This duct surrounds an underwater propeller, holds its motor and carries both on a bracket. We need 1,200 a year, for fresh and sea water.

Datum: the propeller's axis, z positive toward the motor, x toward the bracket.
- Propeller: 65.6 mm across, blades from z −11 to 0, hub from −16 to 1.
- Motor: 27.9 mm spigot ending at z 5.5, with two M2.5 threads at y ±10; 32.4 mm shoulder at z 15.2. Its 4 mm lead leaves along x at z 9. Its drive dog, 9.5 mm across, turns on the axis between motor and propeller, and a 3 mm hole at x −8.8 lets water into the motor.
- Bracket: 3.4 mm plate, near face at x 70, with an 8.2 mm hole at z 9 for the lead and 3.3 mm holes at z 1 and 17 for 2.9 x 13 mm tapping screws.
- Guard: seats at z −17.5, holes on radius 30.5 at 60, 180 and 300°.
- Cage: seats at z 21, same radius, at 0, 120 and 240°. Tapping screws of 2.2 mm hold guard and cage.

Crews lift the vehicle by this duct: 66 N along y, 43 N away from the bracket and 11 N along −z, at the axis. Thrust is 25 N either way.

The lift governs. 66 N at 70 mm bends the pylon flatwise with 4,640 N mm. Its section modulus is near 170 mm³, so the stress is at most about 27 MPa, which wet PA6-GF30 bears. Two webs with a pocket between them give that stiffness without a thick lump that would sink in the mould.

At the bracket a gusseted flange 21 mm wide spreads the moment: 4,640/(2·10.5) = 221 N on each of the two tapping screws, to which the 43 N pull adds 22 N. The 11 N, also at 70 mm, adds 770/16 = 48 N to the screw at z 17, so that one takes 291 N. Its 7 mm of full thread hold π·2.9·7·20 = 1,280 N, even at a cautious 20 MPa. A collar carries the lead through the plate.

At 1,200 a year I mould it. Ring, struts and pylon are all widest at z 9, so the mould parts there, and one slide draws the lead's bore and the screw holes along x. The bore narrows to 67.2 mm at z 9 and leaves about 1.1 mm at the blade tips. Of three struts, the one toward the bracket is 8.4 mm thick and holds the lead; the other two are 3 mm, to block less water.

The part in build123d (millimetres):

```python
"""Middle duct."""

import math
from collections import namedtuple
from build123d import *

ARC = "arc"  # marks the middle point of an arc in an outline
SIDES = (1, -1)  # port, starboard
DRAFT = 0.03
PILOT = 2.3


def both(points):
    return [(side * x, *rest) for side in SIDES for x, *rest in points]


def around(points):
    """Half an outline, and its mirror image on the way back."""
    return [*points, *[(-x, *rest) for x, *rest in reversed(points)]]


Thruster = namedtuple("Thruster", "centre axis pylon reach screws foot_z foot_way bend tab foot foot_holes")
WING_LEAN = 27
MIDDLE_TOE = 14
MIDDLE_DIP = 8
MIDDLE_PYLON = 34
sin = lambda degrees: math.sin(math.radians(degrees))
cos = lambda degrees: math.cos(math.radians(degrees))
WING = Thruster((131.3, 120, 110.7), (-sin(WING_LEAN), 0, cos(WING_LEAN)), (-1, 0, 0), 61.5, (17.5, 26), 119, -1,
                (-25, 25), around([(15.5, 10, 0), (7, 31.5, 4)]), around([(33.5, 16, 4), (28, 21.5, 4), (14, 11.5, 6)]), both([(20, 6), (27.5, 16)]))
MIDDLE = Thruster((127, 232, 156), (-sin(MIDDLE_TOE) * cos(MIDDLE_DIP), cos(MIDDLE_TOE) * cos(MIDDLE_DIP), -sin(MIDDLE_DIP)),
                  (-cos(MIDDLE_PYLON), 0, -sin(MIDDLE_PYLON)), 70, (1, 17), 96, 1,
                  (-25, 14), [(14, 18, 3), (0, 24, 5), (-25, 13, 6)], [(21, 14, 8), (20, 27.5, 4), (-20, 13.8, 6)], [(-10, 11.3), (10.5, 11.3), (14.5, 21.5)])
PYLON_END = 13.5  # the solid end that takes the screws
FLANGE_HALF, FLANGE_THICK, GUSSET_L, GUSSET_T = 10.5, 3.4, 20, 3.4  # the middle pylon's flange: lifted by its duct, the vehicle puts up to 291 N on a screw
LEAD_Z, LEAD_D, COLLAR_D = 9, 4.6, 8  # the lead's way through pylon and strut, on the duct's parting
THROAT = 33.6
DUCT = [(34.9, -20), (34.2, -17), (THROAT, LEAD_Z), (33.9, 18), (34.6, 21), (36.2, 21), (37, 15, ARC), (37.4, LEAD_Z), (36.9, -6, ARC), (36.2, -20)]
WING_DUCT = [(34.9, -20), (34.2, -17), (THROAT, LEAD_Z), (34.3, 36), (36.2, 36), (37.4, 22, ARC), (38, LEAD_Z), (37.2, -15), (36.9, -17.7, ARC), (36.1, -20)]
WING_RIM, WING_RAKE = 26, 12
STRUTS, SPOKES = (0, 120, 240), (60, 180, 300)
CUP_R, CUP_FLOOR, CUP_SEAT, CUP_RIM = 16.3, 3, 5.5, 15
LUG_R, LUG_D, LUG_Z, LUG_TOP = 30.5, 5.4, -17.5, -12.5
SMALL_PILOT = 1.8
DUCT_TOP = 21
MOTOR_SCREWS = [(0, 10), (0, -10)]
TAIL_R = 8.8
BRACKET_T = 3.42


def polar(radius, angle, z=0):
    return Vector(radius * cos(angle), radius * sin(angle), z)


def frame(origin, z_dir, x_dir=None):
    return Location(Plane(origin, x_dir=x_dir, z_dir=z_dir))


UP, DOWN = Vector(0, 0, 1), Vector(0, 0, -1)


def outline(points, plane=Plane.XZ):
    """The face inside points; a point marked ARC lies on an arc between its neighbours."""
    edges = []
    for k, (a, b) in enumerate(zip(points, [*points[1:], points[0]])):
        if len(b) == 3:
            edges.append(Edge.make_three_point_arc(a, b[:2], points[(k + 2) % len(points)]))
        elif len(a) == 2:
            edges.append(Edge.make_line(a, b))
    return plane * Face(Wire(edges))


def rounded(points, plane=Plane.XY):
    """The face inside points (u, v, corner radius)."""
    face = outline([p[:2] for p in points], Plane.XY)
    for u, v, radius in points:
        if radius:
            face = face.fillet_2d(radius, [face.vertices().sort_by_distance((u, v, 0))[0]])
    return plane * face


def slab(width, height, radius, place=Pos()):
    with BuildSketch() as sketch:
        RectangleRounded(width, height, radius)
    return place * sketch.face()


def prism(face, z0, z1):
    return Solid.extrude(Pos(0, 0, z0) * face, (0, 0, z1 - z0))


def blend(*faces, ruled=True):
    return Solid.make_loft([f.outer_wire() for f in faces], ruled)


def post(x, y, z0, z1, d, taper=0.0):
    """A round post from z0, where it is d across, to z1; it widens by taper a side."""
    plane = Plane((x, y, z0), z_dir=UP if z1 > z0 else DOWN)
    height = abs(z1 - z0)
    return Solid.make_cone(d / 2, d / 2 + taper * height, height, plane) if taper else Solid.make_cylinder(d / 2, height, plane)


def turn(points, mode=Mode.ADD):
    revolve(outline(points), Axis.Z, mode=mode)


def cut(solids):
    add(solids, mode=Mode.SUBTRACT)


def lens(points, x0, x1):
    """A bar along x with the section (half width, z, corner radius), mirrored about y = 0."""
    section = [*points, *[(-y, z, r) for y, z, r in reversed(points)]]
    return Solid.extrude(rounded(section, Plane.YZ.offset(x0)), (x1 - x0, 0, 0))


def lug_channels():
    """The shallow channels in the bore through which the lugs' backs are moulded."""
    return [Rot(0, 0, a) * blend(*(slab(8 + grow, 6.6 + grow, 0.8, Pos(LUG_R - 0.4, 0, z)) for z, grow in ((LUG_TOP, 0), (40, 1.1)))) for a in SPOKES]


def pylon_cores(t):
    """The lead's way and the two screw holes, all drawn out along the pylon."""
    out = lambda z: frame((0, 0, z), (1, 0, 0))
    return [out(LEAD_Z) * post(0, 0, 13, t.reach + BRACKET_T + 2, LEAD_D, 0.01), *[out(z) * post(0, 0, t.reach - PYLON_END + 1.5, t.reach + 1, PILOT - 0.1, 0.01) for z in t.screws]]


def lug(root, tip):
    return blend(*(slab(7.4 - thin, LUG_D - thin, (LUG_D - thin) / 2 - 0.6, Pos(LUG_R + 1, 0, z)) for z, thin in ((root, 0), (tip, 0.3))))


def pylon_flange(reach, low, high):
    """A flange that bears on the bracket to both sides of the screws, with a gusset behind each half."""
    face = lambda z: slab(FLANGE_THICK - DRAFT * abs(z - LEAD_Z), 2 * FLANGE_HALF - DRAFT * abs(z - LEAD_Z), 0.6, Pos(reach - FLANGE_THICK / 2 + DRAFT / 2 * abs(z - LEAD_Z), 0, z))
    gusset = [(3, reach - GUSSET_L), (FLANGE_HALF - 0.3, reach - FLANGE_THICK + 0.5)]
    return [blend(face(low), face(LEAD_Z), face(high)), prism(outline([(x, y) for y, x in around(gusset)], Plane.XY), LEAD_Z - GUSSET_T / 2, LEAD_Z + GUSSET_T / 2)]


t = MIDDLE

wing = t is WING
low, high = min(t.screws[0] - 3.6, LEAD_Z - 4.5), t.screws[1] + 3.6
with BuildPart() as duct:
    turn(WING_DUCT if wing else DUCT)
    if wing:
        split(bisect_by=Plane((0, 0, WING_RIM), z_dir=(-sin(WING_RAKE), 0, cos(WING_RAKE))), keep=Keep.BOTTOM)
    cut(lug_channels())
    add([Rot(0, 0, a) * lug(LUG_TOP, LUG_Z) for a in SPOKES])
    add(lens([(3.9, CUP_FLOOR + 1.5, 3), (4.2, LEAD_Z, 0), (3.9, CUP_RIM - 1.5, 3)], CUP_R - 1.5, 35.2))
    add([Rot(0, 0, a) * lens([(0.9, CUP_FLOOR + 1, 0.6), (1.5, LEAD_Z, 0), (1, CUP_RIM - 0.5, 0.6)], CUP_R - 1.5, 35) for a in STRUTS[1:]])
    add(lens([(3.9 if wing else 3.4, low, 3), (4.4, LEAD_Z, 0), (3.4, high, 3)], t.reach - PYLON_END, t.reach))
    web = [(1.4, low + 0.5, 1), (1.7, LEAD_Z - 4.5, 0), (3.7, LEAD_Z - 2.5, 0)] if not wing else [(3.7, LEAD_Z - 4, 2.5)]
    web += [(4.1, LEAD_Z, 0), (3.7, LEAD_Z + 2.5, 0), (1.7, LEAD_Z + 4.5, 0), (1.4, high - 0.5, 1)]
    if t is MIDDLE:  # the vehicle's weight bends this pylon flatwise, so it has two webs
        web = [(3.3, low + 0.5, 1), (4.1, LEAD_Z, 0), (3.3, high - 0.5, 1)]
    add(lens(web, 35.1, t.reach - PYLON_END))
    if t is MIDDLE:
        start, length = DUCT[7][0] + 0.1, t.reach - PYLON_END - DUCT[7][0] - 0.5
        cut([blend(*(slab(length - thin, 2.8 - thin, 0.5, Pos(start + length / 2, 0, z)) for z, thin in ((mouth, 0), (LEAD_Z + 4.2 * out, 0.4)))) for mouth, out in ((high, 1), (low, -1))])
        add(pylon_flange(t.reach, low, high))
    add(frame((0, 0, LEAD_Z), (1, 0, 0)) * post(0, 0, t.reach, t.reach + BRACKET_T + 0.5, COLLAR_D, -0.02))
    turn([(5.5, CUP_FLOOR), (CUP_R - 0.9, CUP_FLOOR), (CUP_R - 0.15, CUP_FLOOR + 1.5), (CUP_R, LEAD_Z), (CUP_R - 0.15, CUP_RIM), (14.25, CUP_RIM), (14.05, CUP_SEAT), (5.5, CUP_SEAT)])
    if wing:
        fin = outline([(CUP_R + 0.1, 10), (34.6, 10), (34.6, 17), (23, 27, ARC), (18, 47), (CUP_R + 0.6, 47)], Plane.XZ.offset(-2))
        fin = Solid.extrude(fin, (0, -4, 0)) & lens([(1.4, LEAD_Z, 0), (0.65, 48, 0)], 10, 40)
        add([Rot(0, 0, a) * fin for a in STRUTS])
    else:
        add([Rot(0, 0, a) * lug(LEAD_Z, DUCT_TOP) for a in STRUTS])
        cut([post(*polar(LUG_R, a, DUCT_TOP + 1), LEAD_Z + (2 if a else 4), SMALL_PILOT) for a in STRUTS])
    cut([post(*polar(LUG_R, a, LUG_Z - 1), LUG_TOP + 1, SMALL_PILOT) for a in SPOKES])
    cut([post(x, y, CUP_FLOOR - 1, CUP_SEAT + 1, 2.9) for x, y in (*MOTOR_SCREWS, (-TAIL_R, 0))])
    cut(pylon_cores(t))

result = duct.part
```
